Design the end cap of a 32 mm pneumatic cylinder, 20,000 a year. Measured from its joint with the barrel, it enters a 32 H11 bore (2 mm lead-in) by 8 mm, has its mounting face at 25 mm, within 50 mm square, and carries a 30 d11 nose, 10 mm long on the fit and 18 mm in all. It holds a 12 x 18 x 12 rod bush, a 12 x 22 rod seal in a 10 mm deep housing, and a floating cushion seal (24 x 5.2 groove) that an 18 mm sleeve passes, reaching 17 mm beyond the joint. A bumper snaps onto its end in the bore, over a 29.2 mm barb and into a 28.4 mm neck. One side takes a G1/8 port and an M4 x 0.5 needle that throttles the cushion's air, its 5.9 mm head kept in by a staked 7.3 x 0.8 mm retainer; the other three continue switch slots 6.6 mm wide, 13.2 mm apart. Four M6 screws with 8.5 mm heads, 21 mm long, on a 32.5 mm square clamp it with 2.5 kN each, against 18 bar at proof.

The cap is mostly cavities and recesses, and 20,000 a year pay for a pressure die. A380 casts them near shape; only end faces, fits, threads and air ways are machined.

The block is 45 mm square with 1° of draft. The screw pockets leave about 1 mm of wall at the mounting face, and 2° would take another 0.4 mm. Their seats lie 3.5 mm above the joint, so the 21 mm heads end 0.5 mm below the face. Each head bears on about 20 mm², at 123 MPa against a yield of about 160.

The cored cavity tapers from 20.8 to 19.4 mm round the 18 mm sleeve, and the bush starts at 19.5 mm, 2.5 mm past the sleeve's tip. The spigot's O-ring groove starts 2.3 mm in, beyond the barrel's lead-in. Port and needle stand on either side of the centre line, with about 4 mm of metal between them. A curved slot beside the nose thins the port side for casting.

CAD program (CadQuery, mm):

```python
"""Bearing cap."""

from math import cos, hypot, radians, sin, tan
import cadquery as cq

BORE = 32
SCREW_SQUARE = 32.5
NOSE_D, NOSE_FIT_L, NOSE_L = 29.9, 10, 18  # centring nose 30 d11
PORT_D = 9.728
PORT_DRILL = 8.8
DRAFT, CORE_DRAFT, CAST_R = 1, 1.5, 0.5
EDGE = 0.3
SEAL_SLOPE, SEAL_LEAD_L = tan(radians(20)), 2  # every bore that a seal enters, save the needle's, opens at this slope
DRILL_POINT = tan(radians(31))  # height over radius of a 118 degree point
SLOT_PITCH = 13.2
SLOT_W = 6.6
SLOT_PLAY = 0.2  # the cast channel stands back so far from the slot's walls
CHANNEL_W = SLOT_W + 2 * SLOT_PLAY
SLOTTED_SIDES = (180, 270, 0)
CAP_W, CAP_L = 45, 25
LUG_TIP_W, LUG_R, LUG_EDGE_R = 9, 4.5, 2  # the flank toward the recess is bevelled at 45 degrees
RECESS_W, RECESS_FLOOR, RECESS_CORNER_R = SLOT_PITCH + CHANNEL_W, 17, 0.8
WEDGE_W, WEDGE_TIP_W, WEDGE_R = SLOT_PITCH - CHANNEL_W, 4.5, 1
WEDGE_FLAT_L, WEDGE_L, CHEEK_L = 2.5, 13, 9
NOSE_TIP_D, NOSE_CHAMFER = 28, 1
NOSE_STEP, NOSE_END = CAP_L + NOSE_FIT_L, CAP_L + NOSE_L
CORING_ARC, CORING_R, CORING_W, CORING_L = 44, 15.4, 2.5, 9  # cored at the nose's root, it thins the port side for the die
PAD_W, PAD_L, PAD_R, PAD_Y, PAD_DRAFT = 33, 17, 3.5, 21.7, 5  # sunk port face
PORT_X, PORT_Z, PORT_MOUTH_D = 5.5, 9.5, 10
PORT_DEPTH, PORT_DRILL_DEPTH = 8.8, 10.2  # for the 7.4 of full thread of an ISO 16030 port
THROAT_D, THROAT_END_Y = 5, 5.5  # from the port into the cavity
SPIGOT_D, SPIGOT_FIT_L, SPIGOT_L = BORE - 0.08, 6, 8
SPIGOT_GLAND_DEPTH, SPIGOT_GLAND_W = 1.5, 2.6  # for 2 cord, which takes up the H11 bore and the spigot's play
SPIGOT_GLAND_D, SPIGOT_GLAND_Z = BORE - 2 * SPIGOT_GLAND_DEPTH, -SEAL_LEAD_L - 0.3  # past the barrel's lead-in
BARB_D, NECK_D, NECK_W = 29.2, 28.4, 1.1  # the bumper snaps over these
CUSHION_GROOVE_D, CUSHION_GROOVE_W, CUSHION_SEAT_Z = 24, 5.2, -1.6  # housing of an 18 x 24 cushion seal
CAVITY_D, CAVITY_END = 20.8, 18.5  # as cast, the diameter at the spigot's face
CAVITY_END_D = CAVITY_D - 2 * (CAVITY_END + SPIGOT_L) * tan(radians(CORE_DRAFT))
BUSH_D = 18
BUSH_L = 12
BUSH_END = 31.5
ROD_CLEAR_D = 13  # as cast
ROD_SEAL_D, ROD_SEAL_DEPTH = 22, 10  # housing of a 12 x 22 wiper seal
BEAD_GROOVE_D, BEAD_GROOVE_W, BEAD_DEPTH = 24.2, 1.1, 2.5
BEAD_RAMP_L = (BEAD_GROOVE_D - ROD_SEAL_D) / 2 / SEAL_SLOPE  # leads the seal's outer lip out of the groove again
SCREW_CLEAR_D, SCREW_POCKET_D, SCREW_SEAT_Z = 6.3, 8.8, 3.5  # as cast, at the screw's seat
NEEDLE_X, NEEDLE_Z = -6.5, 5.5
RETAINER_T = 0.8
RETAINER_SEAT_D, STAKE_D, STAKE_T = 7.5, 6.5, 0.7  # the cap's rim is staked over the retainer
RETAINER_Y = PAD_Y - STAKE_T - RETAINER_T
NEEDLE_BORE_D, NEEDLE_FLOOR_Y = 6, 15.4  # the shut needle's head stays 0.4 off the floor
NEEDLE_D = 4
NEEDLE_PITCH = 0.5
NEEDLE_TAP_Y = 10.75
CHAMBER_D, CHAMBER_Y = NEEDLE_D - NEEDLE_PITCH, 10
ORIFICE_D, ORIFICE_END_Y = 1.5, 6.5
BYPASS_D, BYPASS_X, BYPASS_Y = 1.6, -5.5, 10.9  # it runs along the wall of the cushion seal's groove
BARREL_W = 44


def turned(points, plane="XZ"):
    """A solid of (radius, height) corners, revolved about the plane's y axis."""
    return cq.Workplane(plane).polyline(points).close().revolve(360, (0, 0, 0), (0, 1, 0))


def ring(inner_d, outer_d, z, length):
    """A plain ring or groove."""
    return turned([(inner_d / 2, z), (outer_d / 2, z), (outer_d / 2, z + length), (inner_d / 2, z + length)])


def seal_lead(d, z, length):
    """A cone that opens a bore of that diameter toward its mouth at z."""
    return turned([(0, z), (d / 2 + length * SEAL_SLOPE, z), (d / 2, z - length), (0, z - length)])


def drafted(d, z, end, angle):
    """A cast boss or cored hole, d across at z, that narrows by that angle toward its end."""
    return turned([(0, z), (d / 2, z), (d / 2 - abs(end - z) * tan(radians(angle)), end), (0, end)])


def drilling(d, depth, plane):
    """What a twist drill takes away, from the plane's origin down its y axis."""
    return turned([(0, 0), (d / 2, 0), (d / 2, -depth), (0, -depth - d / 2 * DRILL_POINT)], plane)


def circles(part, d, z):
    """The round edges of that diameter at that height."""
    return part.edges("%CIRCLE").filter(
        lambda e: abs(e.radius() - d / 2) < 1e-4 and abs(e.Center().z - z) < 1e-4
    )


def ramp(root, sections):
    """A ruled loft through rounded rectangles that stand on x = root, each given as (z, height, low y, high y)."""
    sketches = [
        cq.Sketch()
        .push([(root + high / 2, (y0 + y1) / 2)])
        .rect(high, y1 - y0)
        .reset()
        .vertices()
        .fillet(WEDGE_R)
        .reset()
        .moved(cq.Location((0, 0, z)))
        for z, high, y0, y1 in sections
    ]
    return cq.Workplane("XY").placeSketch(*sketches).loft(ruled=True)


def run_outs():
    """On the +x side: the wedge that carries on the barrel's middle rib, and the cheeks that square the lugs off beside the channels."""
    root = RECESS_FLOOR - 4 * WEDGE_R
    crest, cheek_y, cheek_end = BARREL_W / 2 - root, RECESS_W / 2, SCREW_SQUARE / 2
    flat = [(z, z * tan(radians(CORE_DRAFT))) for z in (0, WEDGE_FLAT_L)]
    wedge = ramp(root, [
        *[(z, crest - lean, lean - WEDGE_W / 2, WEDGE_W / 2 - lean) for z, lean in flat],
        (WEDGE_L, RECESS_FLOOR - CAST_R - root, -WEDGE_TIP_W / 2, WEDGE_TIP_W / 2),
    ])
    cheek = ramp(root, [
        *[(z, crest - lean, cheek_y + lean, cheek_end) for z, lean in flat],
        (CHEEK_L, RECESS_FLOOR + WEDGE_R - root, cheek_y + CAST_R, cheek_end),
    ])
    return wedge, cheek, cheek.mirror("XZ")


def cap_block():
    """The cap's square part as the die leaves it: four bevelled lugs, and three recessed sides that lead into the sensor slots."""
    side = CAP_W / 2
    bevel = side - LUG_TIP_W - RECESS_W / 2
    flank = [(RECESS_FLOOR, RECESS_W / 2), (side - bevel, RECESS_W / 2), (side, side - LUG_TIP_W)]
    recess = [*[(x, -y) for x, y in flank], *reversed(flank), (flank[0][0], -flank[0][1])]
    outline = (
        cq.Sketch()
        .rect(CAP_W, CAP_W)
        .vertices()
        .fillet(LUG_R)
        .reset()
        .push([cq.Location((0, 0, 0), (0, 0, 1), angle) for angle in SLOTTED_SIDES])
        .polygon(recess, mode="s")
        .reset()
    )
    for corner, radius in zip(flank, (RECESS_CORNER_R, LUG_EDGE_R, LUG_EDGE_R)):
        reach = hypot(*corner)
        outline = (
            outline.vertices()
            .filter(lambda v: abs(v.Center().Length - reach) < 1e-3)
            .fillet(radius)
            .reset()
        )
    block = cq.Workplane("XY").placeSketch(outline).extrude(CAP_L, taper=DRAFT)
    ramps = run_outs()
    for angle in SLOTTED_SIDES:
        for piece in ramps:
            block = block.union(piece.rotate((0, 0, 0), (0, 0, 1), angle))
    return block


def nose_tip():
    """The nose beyond its step, which stays as cast."""
    z = NOSE_END - NOSE_CHAMFER
    radius = NOSE_TIP_D / 2 - (z - NOSE_STEP) * tan(radians(CORE_DRAFT))
    return turned([(0, NOSE_STEP), (NOSE_TIP_D / 2, NOSE_STEP), (radius, z), (radius - NOSE_CHAMFER, NOSE_END), (0, NOSE_END)])


def cavity():
    """The cored room round the cushion sleeve, with its lead-in to the bush's seat."""
    mouth, seat = -SPIGOT_L, BUSH_END - BUSH_L
    wall = [(CAVITY_D / 2, mouth), (CAVITY_END_D / 2, CAVITY_END), (BUSH_D / 2, seat)]
    return turned([(0, mouth), *wall, (0, seat)])


def port_face(height):
    """The room over the sunk port face, which is open toward the barrel."""
    pad = cq.Sketch().rect(2 * PAD_L, PAD_W).vertices().fillet(PAD_R).reset()
    return cq.Workplane("ZX", origin=(0, PAD_Y, 0)).placeSketch(pad).extrude(height, taper=-PAD_DRAFT)


def root_coring():
    """The curved blade of the die that stands beside the nose, on the port side."""
    inner, outer = CORING_R, CORING_R + CORING_W
    middle = CORING_R + CORING_W / 2
    half = radians(CORING_ARC / 2)
    # Middle of the round end, on the +x side
    tip_x = middle * sin(half) + CORING_W / 2 * cos(half)
    tip_y = middle * cos(half) - CORING_W / 2 * sin(half)
    return (
        cq.Workplane("XY", origin=(0, 0, CAP_L))
        .moveTo(inner * sin(half), inner * cos(half))
        .threePointArc((tip_x, tip_y), (outer * sin(half), outer * cos(half)))
        .threePointArc((0, outer), (-outer * sin(half), outer * cos(half)))
        .threePointArc((-tip_x, tip_y), (-inner * sin(half), inner * cos(half)))
        .threePointArc((0, inner), (inner * sin(half), inner * cos(half)))
        .close()
        .extrude(-CORING_L, taper=CORE_DRAFT)
        .faces("<Z")
        .edges()
        .fillet(CAST_R)
    )


def screw_cores():
    """The two pins that meet at a screw's seat: its pocket, and its clearance hole."""
    pocket = drafted(SCREW_POCKET_D, SCREW_SEAT_Z, CAP_L, -DRAFT)
    pocket = circles(pocket, SCREW_POCKET_D, SCREW_SEAT_Z).fillet(EDGE)
    hole = drafted(SCREW_CLEAR_D, SCREW_SEAT_Z, 0, -2 * CORE_DRAFT)
    return pocket, hole


def needle_bore(plane):
    """The stepped hole under the retainer: lead-in, O-ring bore and thread."""
    radius = NEEDLE_BORE_D / 2
    floor, tap = NEEDLE_FLOOR_Y - RETAINER_Y, NEEDLE_TAP_Y - RETAINER_Y
    return turned(
        [
            (0, 0),
            (radius + EDGE, 0),
            (radius, -EDGE / tan(radians(30))),
            (radius, floor),
            (NEEDLE_D / 2, floor),
            (NEEDLE_D / 2, tap),
            (0, tap),
        ],
        plane,
    )


seal_floor = NOSE_END - ROD_SEAL_DEPTH
# The y axis of each plane points out of its hole
port = cq.Plane((PORT_X, PAD_Y, PORT_Z), (1, 0, 0), (0, 0, 1))
valve = cq.Plane((NEEDLE_X, RETAINER_Y, NEEDLE_Z), (1, 0, 0), (0, 0, 1))
bypass = cq.Plane((BYPASS_X, BYPASS_Y, -SPIGOT_L), (1, 0, 0), (0, 1, 0))

cap = cap_block()
# Stepped nose
cap = cap.union(ring(0, NOSE_D, CAP_L, NOSE_FIT_L)).union(nose_tip())
cap = circles(cap, NOSE_D, NOSE_STEP).chamfer(EDGE)
cap = circles(cap, NOSE_TIP_D, NOSE_STEP).fillet(CAST_R)
# Spigot with its O-ring gland, and the neck and barb for the bumper
cap = (
    cap.union(ring(0, SPIGOT_D, 0, -SPIGOT_FIT_L))
    .union(ring(0, BARB_D, 0, -SPIGOT_L))
    .cut(ring(SPIGOT_GLAND_D, BORE, SPIGOT_GLAND_Z, -SPIGOT_GLAND_W))
    .cut(ring(NECK_D, BORE, -SPIGOT_FIT_L, -NECK_W))
)
cap = circles(cap, SPIGOT_D, -SPIGOT_FIT_L).chamfer(EDGE)
cap = circles(cap, BARB_D, -SPIGOT_L).chamfer(EDGE)
# Bore from inside out: cushion seal groove, port cavity, bush seat, shoulder, rod seal housing
for d, z, length in (
    (CUSHION_GROOVE_D, CUSHION_SEAT_Z, -CUSHION_GROOVE_W),
    (BUSH_D, 0, BUSH_END),
    (ROD_CLEAR_D, 0, NOSE_END),
    (ROD_SEAL_D, seal_floor, ROD_SEAL_DEPTH),
    (BEAD_GROOVE_D, NOSE_END - BEAD_DEPTH, -BEAD_GROOVE_W),
):
    cap = cap.cut(ring(0, d, z, length))
cap = cap.cut(cavity())
# Lead-ins for the rod seal's outer lip: at the mouth, and out of the bead's groove
for z, length in ((NOSE_END, SEAL_LEAD_L), (NOSE_END - BEAD_DEPTH - BEAD_GROOVE_W, BEAD_RAMP_L)):
    cap = cap.cut(seal_lead(ROD_SEAL_D, z, length))
cap = circles(cap, CAVITY_D, -SPIGOT_L).chamfer(EDGE)
# As cast: screw pockets, sunk port face, and the coring over the nose
for core in screw_cores():
    for x in (-SCREW_SQUARE / 2, SCREW_SQUARE / 2):
        for y in (-SCREW_SQUARE / 2, SCREW_SQUARE / 2):
            cap = cap.cut(core.translate((x, y, 0)))
cap = cap.cut(port_face(CAP_W / 2)).cut(root_coring())
# G1/8 port
mouth_depth = (PORT_MOUTH_D - PORT_D) / 2
cap = (
    cap.cut(
        turned(
            [(0, 0), (PORT_MOUTH_D / 2, 0), (PORT_D / 2, -mouth_depth), (PORT_D / 2, -PORT_DEPTH), (0, -PORT_DEPTH)],
            port,
        )
    )
    .cut(drilling(PORT_DRILL, PORT_DRILL_DEPTH, port))
    .cut(drilling(THROAT_D, PAD_Y - THROAT_END_Y, port))
)
# Cushion valve: staked rim, retainer seat, O-ring bore, thread, chamber, orifice, and the bypass from the spigot's face
cap = (
    cap.cut(
        turned(
            [
                (0, 0),
                (RETAINER_SEAT_D / 2, 0),
                (RETAINER_SEAT_D / 2, RETAINER_T),
                (STAKE_D / 2, RETAINER_T),
                (STAKE_D / 2, RETAINER_T + STAKE_T),
                (0, RETAINER_T + STAKE_T),
            ],
            valve,
        )
    )
    .cut(needle_bore(valve))
    .cut(drilling(CHAMBER_D, RETAINER_Y - CHAMBER_Y, valve))
    .cut(drilling(ORIFICE_D, RETAINER_Y - ORIFICE_END_Y, valve))
    .cut(drilling(BYPASS_D, SPIGOT_L + NEEDLE_Z, bypass))
)

result = cap
```
